- Carries the lower wheel of a pipe robot and slides in a guide. 10 a year.
- Datum: guide's middle; x outward, y across, z through the guide. Sizes hold 6 mm out of the inner stop; travel −6 to +18.
- Guide: channel 52.6 wide from x 12 to 71, beside the rack from x 10.6, floor at z −1.3; side slots out to y ±30.3, 2.9 high, from x 10.6 beside the rack and from x −10.6 on the other side. A passage, y −26.3 to −18.7 and 4.5 high, runs on inward.
- Pinion: module 1, 24 teeth, 9 wide, axis at x 52, z 18, over y 17 to 26.
- Idler: module 2, 11 stub teeth shifted 0.6 outward, axis at x 39.5, y −1.7; meshes on the −y side. On its +y side it turns on the opposite arm's tail, which runs through this arm's opening at y 8.3 to 16.7.
- Fixed feet reach y −8. Stop screw Ø3 at x 44, y 28.7.
- Wheel servo: body 40 × 20 centred at x 120.5, holes 48.5 × 10, M3 with lock nuts.
- Loads: 56 N on the tyre, 41 off the arm's middle; 87 N from the pinion.
- Damp air, 5 to 20 °C.

Two racks and a servo must share one flat sliding piece, so I make it a ladder: two rails joined by a head round the servo. It is printed flat and solid in PLA, which is stiff and has its layers along the load.

The body is 5 mm thick. Beside the servo's window the tyre's load gives about 29 MPa, against about 45. The rack stands on one rail, 9 mm wide like the pinion, with its pitch line at z 6, 12 below the pinion's axis. The other rail carries module 2 teeth for the idler and is 10.7 mm wide behind them. Further out it widens to y −10.8, which passes the fixed feet by 2.8.

Tongues 4 × 2.4 mm run in the side slots and keep the arm from lifting. A leg 4 mm thick reaches inward to x −14 and lengthens the bearing. The stop is a 27 mm notch in the tongue beside the rack: 24 of travel plus the screw. It lies close to the pinion's push, so running into the stop hardly bends the arm. Pockets 1 mm deep keep the servo's nuts from turning.

CAD program (FreeCAD, mm):

```python
"""Lower rack arm."""

import math
import FreeCAD as App
import Part
from FreeCAD import Vector

PLAY = 0.3  # each side of a printed slide or window
CLEAR = {2: 2.4, 2.5: 2.9, 3: 3.4, 4: 4.4}  # clearance holes
NUT_AF = {3: 5.7, 4: 7.2}
ARM_POCKET = 1
SERVO_L, SERVO_W, SERVO_SHAFT = 40, 20, 10
EAR_PITCH = 48.5
EAR_ROW = 10
GROMMET_D = 4
GROMMET_L = 5
EARS = [(-SERVO_SHAFT + a * EAR_PITCH / 2, b * EAR_ROW / 2) for a in (1, -1) for b in (1, -1)]
GUIDE_L = 142
FLOOR = -1.3
FILM = 0.1
ARM_UNDER, ARM_TIP, ARM_KNEE = FLOOR + FILM, 151, 109
SERVO_AT = 120.5
STROKE, DRAWN_OUT = 24, (20, 6)  # the level and the upright arms stand so far out of their inner stops; both pairs then span the same bores
ARM_HOME = 11
LEG_HOME = 20
TEETH_HOME = 13.5
TRUSS_T = 4
STRIP_W = 6
LADDER_W, LADDER_T, RAIL_W, RACK_W, HEAD_W, HEAD_FROM, HEAD_TIP_W = 52, 5, 7, 9, 64, 92, 22
RAIL_FROM = 19
TONGUE_W, TONGUE_T = 4, 2.4  # runs in the guide's T-slot
STOP_D = 3
LADDER_STOP = (44, 28.7)
MODULE, PRESSURE, BACKLASH, ROOT_R = 1, 20, 0.2, 0.3
FULL, STUB = (1, 1.25), (0.8, 1)  # addendum and dedendum of full and of stub teeth, in modules
PINION_TEETH = 24
IDLER_MODULE = 2
IDLER_TEETH = 11
IDLER_AT = (39.5, -1.7)
IDLER_SHIFT = 0.6  # its profile is shifted outward, against undercut
IDLER_ADDENDUM, IDLER_DEDENDUM = (share * IDLER_MODULE for share in STUB)
GAP_HOME = IDLER_AT[0] - math.pi * IDLER_MODULE / 4  # with the arms in, both its racks have a gap here; so each ends in a whole tooth
PINION_R, IDLER_R = MODULE * PINION_TEETH / 2, IDLER_MODULE * IDLER_TEETH / 2
PINION_AT, PINION_UP = 52, 18
FOOT_FROM = -8
FOOT_GAP = 2.8


def block(x0, x1, y0, y1, z0, z1):
    return Part.makeBox(x1 - x0, y1 - y0, z1 - z0, Vector(x0, y0, z0))


def prism(points, z, height):
    """An upright prism on a polygon."""
    wire = Part.makePolygon([Vector(x, y, z) for x, y in points + points[:1]])
    return Part.Face(wire).extrude(Vector(0, 0, height))


def rounded(solid, radius, corners):
    """The prism with its upright edges at these corners filleted."""
    edges = [e for e in solid.Edges
             if any(math.hypot(e.CenterOfMass.x - x, e.CenterOfMass.y - y) < 1e-4 for x, y in corners)]
    return solid.makeFillet(radius, edges)


def nut_pockets(d, start, end, places, turn=0):
    r = NUT_AF[d] / 2 / math.cos(math.pi / 6)
    angles = [math.radians(turn + 60 * i) for i in range(6)]
    return [prism([(x + r * math.cos(a), y + r * math.sin(a)) for a in angles], start, end - start)
            for x, y in places]


def mirrored(half):
    return half + [(x, -y) for x, y in reversed(half)]


def rack_gaps(module, mesh, first, last, pitch_line, thick, form=FULL):
    """The tooth gaps of a rack between first and last, one of them at mesh; its teeth point along y."""
    pitch, lean = math.pi * module, math.tan(math.radians(PRESSURE))
    half, root, top = (pitch + BACKLASH) / 4, -form[1] * module, 1.2 * module
    points = [(s * (half + h * lean), h) for s, h in ((-1, root), (1, root), (1, top), (-1, top))]
    gap = rounded(prism(points, 0, thick), ROOT_R * module, points[:2])
    return Part.makeCompound([gap.translated(Vector(mesh + k * pitch, pitch_line, 0))
                              for k in range(-20, 21) if first <= mesh + k * pitch <= last])


def servo_seat(middle, z, thick):
    """An arm's window for a wheel servo, with its four holes and a notch at both ends for the grommet to pass."""
    length, width = SERVO_L + 2 * PLAY, SERVO_W + 2 * PLAY
    window = block(middle - length / 2, middle + length / 2, -width / 2, width / 2, z, z + thick)
    r = (GROMMET_D + PLAY) / 2
    reach = SERVO_L / 2 + GROMMET_L + 2 - r
    x0, x1 = middle - reach, middle + reach
    slot = Part.Wire([
        Part.LineSegment(Vector(x0, -r, z), Vector(x1, -r, z)).toShape(),
        Part.Arc(Vector(x1, -r, z), Vector(x1 + r, 0, z), Vector(x1, r, z)).toShape(),
        Part.LineSegment(Vector(x1, r, z), Vector(x0, r, z)).toShape(),
        Part.Arc(Vector(x0, r, z), Vector(x0 - r, 0, z), Vector(x0, -r, z)).toShape(),
    ])
    notches = Part.Face(slot).extrude(Vector(0, 0, thick))
    holes = [Part.makeCylinder(CLEAR[3] / 2, thick, Vector(middle + SERVO_SHAFT + x, y, z)) for x, y in EARS]
    return [window.fuse(notches)] + holes


def arm_pockets(k, middle, thick):
    """The servo's nuts lie under a level arm (k = 0), and on top of an upright one (k = 1)."""
    start = ARM_UNDER + k * (thick - ARM_POCKET)
    return nut_pockets(3, start, start + ARM_POCKET, [(middle + SERVO_SHAFT + x, y) for x, y in EARS], 30)


k = 1

rail, plain, racked, out = LADDER_W / 2, RAIL_W - LADDER_W / 2, LADDER_W / 2 - RACK_W, DRAWN_OUT[k]
end, leg = ARM_HOME + out, out - LEG_HOME
pitch_line, idler_line, beside_foot = PINION_UP - PINION_R, IDLER_AT[1] - IDLER_R - IDLER_SHIFT, FOOT_FROM - FOOT_GAP
first, last, roots = IDLER_AT[0] + out - STROKE - 2.5, IDLER_AT[0] + out + 5, idler_line - IDLER_DEDENDUM

# the plain rail widens past the idler
arm = prism(
    [(RAIL_FROM, -rail)]
    + mirrored([(HEAD_FROM, -rail), (HEAD_FROM, -HEAD_W / 2), (ARM_KNEE, -HEAD_W / 2), (ARM_TIP, -HEAD_TIP_W / 2)])
    + [(end, rail), (end, racked), (HEAD_FROM - 3, racked), (HEAD_FROM - 3, beside_foot),
       (last + 11, beside_foot), (last, roots), (last, plain), (RAIL_FROM, plain)],
    ARM_UNDER, LADDER_T)
arm = rounded(arm, 4, [(HEAD_FROM - 3, beside_foot)])
for tool in servo_seat(SERVO_AT, ARM_UNDER, LADDER_T):
    arm = arm.cut(tool)

# the leg that lengthens its bearing in the guide
bearing = prism([(leg, plain - 1), (leg + 1, plain), (first, plain), (first, -rail), (leg + 1, -rail), (leg, 1 - rail)],
                ARM_UNDER, TRUSS_T)

# the teeth that the idler turns on, as thick as the rail
teeth = block(first, last, plain, idler_line + IDLER_ADDENDUM, ARM_UNDER, ARM_UNDER + LADDER_T)
gaps = rack_gaps(IDLER_MODULE, GAP_HOME + out, first - 1, last + 1, idler_line, LADDER_T, STUB)
teeth = teeth.cut(gaps.translated(Vector(0, 0, ARM_UNDER)))

window = prism([(96, 14), (131, 14), (108, HEAD_W / 2 - STRIP_W), (96, HEAD_W / 2 - STRIP_W)], ARM_UNDER, LADDER_T)
window = rounded(window, 2, [(96, 14), (96, HEAD_W / 2 - STRIP_W)])
window = rounded(window, 1, [(131, 14)])
arm = arm.cut(window).cut(window.mirror(Vector(0, 0, 0), Vector(0, 1, 0)))
for pocket in arm_pockets(k, SERVO_AT, LADDER_T):
    arm = arm.cut(pocket)

# the tongues, the one beside the rack with a notch for the stop screw
tongues = [
    prism([(start, s * rail), (start + 1, s * (rail + TONGUE_W)), (GUIDE_L / 2 - 1, s * (rail + TONGUE_W)), (GUIDE_L / 2 - 1, s * rail)],
          ARM_UNDER, TONGUE_T)
    for s, start in ((1, end), (-1, out - ARM_HOME + 1))
]
stop, notch = LADDER_STOP[0] + out - STROKE / 2, STROKE + STOP_D
tongues[0] = tongues[0].cut(block(stop - notch / 2, stop + notch / 2, rail, rail + TONGUE_W, ARM_UNDER, ARM_UNDER + TONGUE_T))

# the rack
rack = block(TEETH_HOME + out, HEAD_FROM, racked, rail, ARM_UNDER, pitch_line + MODULE)
gaps = rack_gaps(MODULE, PINION_AT, TEETH_HOME + out - 1, HEAD_FROM - 2, pitch_line, RACK_W)
gaps = gaps.rotated(Vector(0, 0, 0), Vector(1, 0, 0), 90).translated(Vector(0, rail, 0))
rack = rack.cut(gaps)

for piece in [bearing, teeth, rack] + tongues[0].Solids + [tongues[1]]:
    arm = arm.fuse(piece)

result = arm.removeSplitter()
Part.show(result)
```
